All positive returns of a -48 V, 600 A power cabinet meet on this conductor, which is earthed.

Seen from the front, x is from mid-cabinet and v from the main conductor's centre line.

- Supply riser, behind: M8 bolts at x = 59 and 83, v = 0.
- Two insulators: M6 at x = ±257, v = -10. Cabinet walls are at x = ±298.5.
- 28 load cables with M6 or M8 lugs, half of each, at 20 mm pitch or more in a row.
- Two battery cables with M12 lugs drop from above at x = -212 and -162. Fuse bases in front of them reach up to v = 5.
- An earth cable with an M12 lug near the right end, and an M6 lug for the controller.
- The installer can reach load and battery bolts only from the front.
- 600 A continuous; room up to 40 °C; 2,000 a year.

A single row of 28 lugs at 20 mm pitch would span 540 mm, which leaves no place for batteries or earth. I use two rows, M6 below and M8 above, offset by 10 mm.

The bar is copper, 540 x 50 x 6 mm. Current must find its way between the staggered holes. The shortest path across the bar through an M6 and an M8 hole has 32.7 mm of metal, or 196 mm², so 600 A gives 3.1 A/mm².

An ear rises to v = 38 at the left and puts the battery bolts at v = 20, above the fuse bases. It also makes up for most of the copper that their 17 mm holes remove.

Lug holes are sized for self-clinching nuts, 8.7, 10.5 and 17 mm, so one person can tighten the load and battery lugs from the front. The riser and insulators get plain clearance holes. The plate is laser cut and tinned. It is earthed, so it needs no insulation.

The part in OpenSCAD (millimetres):

```openscad
// Positive bar. An ear lifts the battery returns clear of the fuses in front of them.

$fn = 96;

CLINCH = [[6, 8.7], [8, 10.5], [12, 17]];  // self-clinching nuts: size, hole
CLEAR = [[6, 6.6], [8, 9]];
UPRIGHT_X = 257;
ENDS = [[-UPRIGHT_X, 0], [UPRIGHT_X, 0]];
SHELF_BAR_X = 71;
ROW_TOP = 180;
T_BAR = 6;
BAR_W = 50;
PAIR = [-12, 12];
BATTERY_FUSES = [[-212, ROW_TOP], [-162, ROW_TOP]];
POSITIVE_V = 265;
POSITIVE_FOOT_V = 255;
RETURN_X = [for (i = [0:8]) -132 + 20 * i, for (i = [0:4]) 110 + 20 * i];
// M6 and M8, one for each of the 28 loads
SMALL_RETURNS = [for (x = RETURN_X) [x, -13]];
LARGE_RETURNS = [for (x = RETURN_X) [x + 10, 12]];
// M12
BATTERY_RETURNS = [for (p = BATTERY_FUSES) [p[0], 20]];
BOND = [222, -8];
POSITIVE_LUG = [235, 14];

// A flat bar: rectangles [x0, x1, v0, v1], and holes as [diameter, points].
module busbar(areas, holes) {
    linear_extrude(T_BAR)
        difference() {
            union()
                for (a = areas)
                    translate([a[0], a[2]])
                        square([a[1] - a[0], a[3] - a[2]]);
            for (h = holes, p = h[1])
                translate(p)
                    circle(d = h[0]);
        }
}

function riser_bolts(x) = [for (d = PAIR) [x + d, 0]];

busbar(
    [
        [-270, 270, -BAR_W / 2, BAR_W / 2],
        [BATTERY_RETURNS[0][0] - 22, BATTERY_RETURNS[1][0] + 22, 0, BATTERY_RETURNS[0][1] + 18]
    ],
    [
        [lookup(6, CLINCH), concat(SMALL_RETURNS, [POSITIVE_LUG])],
        [lookup(8, CLINCH), LARGE_RETURNS],
        [lookup(12, CLINCH), concat(BATTERY_RETURNS, [BOND])],
        [lookup(8, CLEAR), riser_bolts(SHELF_BAR_X)],
        [lookup(6, CLEAR), [for (p = ENDS) [p[0], POSITIVE_FOOT_V - POSITIVE_V]]]
    ]
);
```
